The battery base of a prosthetic hand is open underneath and needs a removable floor that also carries the battery. Datum: centre of the floor's underside, which lies 5 mm above the table; y points to the back.

- The base is round inside, at least 99.8 mm across at this height.
- Four bosses with M3 threads stand at 45° to the axes on an 88 mm circle. Their lower faces are at z = 2.5.
- The battery is a soft pack, 74 x 18 x 35 high, 100 g, centred at y = -8.5. It is stuck down with foam tape and must not slide or tip when the base is knocked. Allow 20 N sideways.
- Nothing may reach the table.

Dry rooms. The floor comes off whenever the battery is changed. 100 a year.

The floor closes a round hole and keeps a light pack in place, so a printed PA12 disc is enough. At 100 a year a mould wouldn't pay, and printing gives the pocket in the same piece.

The disc is 99 mm across, at least 0.4 clear all round, and 2.5 thick to meet the bosses. Both rims have a 0.6 chamfer, which helps it into the base.

A wall 12 high and 2 thick surrounds the pack. Its inside is 75 x 20, so there is 0.5 mm at each end and 1 mm at each side. It holds the lower third of the 35 mm pack against tipping, while the rest stays free to grip.

Four countersunk holes on the 88 mm circle take M3 screws with their heads inside the thickness. A recess 78 across and 1 deep in the underside leaves 1.5 mm under the battery; the screw heads lie outside it, in the full 2.5.

The part in CadQuery (millimetres):

```python
"""Cone floor."""

import cadquery as cq

FLOOR_T = 2.5
FLOOR_D = 99
FLOOR_PCD = 88
FLOOR_RECESS, BATTERY_WALL = (78, 1), 12
BATTERY, BATTERY_Y = (74, 18, 35), -8.5


def sunk_sizes(d):
    """Clearance hole and countersink for an ISO 10642 screw."""
    return round(d + (0.4 if d > 2 else 0.3), 2), round(2.24 * d + 0.1, 2)


# battery pocket
pocket = (
    cq.Workplane("XY", origin=(0, BATTERY_Y, FLOOR_T))
    .rect(BATTERY[0] + 5, BATTERY[1] + 6)
    .extrude(BATTERY_WALL)
    .edges("|Z")
    .fillet(2.5)
    .faces(">Z")
    .workplane()
    .rect(BATTERY[0] + 1, BATTERY[1] + 2)
    .cutThruAll()
)

hole, head = sunk_sizes(3)

floor = (
    cq.Workplane("XY")
    .circle(FLOOR_D / 2)
    .extrude(FLOOR_T)
    .faces("|Z")
    .edges()
    .chamfer(0.6)
    .union(pocket)
    .faces("<Z")
    .workplane(origin=(0, 0, 0))
    .circle(FLOOR_RECESS[0] / 2)
    .cutBlind(-FLOOR_RECESS[1])
    .faces("<Z")
    .workplane(origin=(0, 0, 0))
    .polarArray(FLOOR_PCD / 2, 45, 360, 4)
    .cskHole(hole, head, 90)
)

result = floor
```
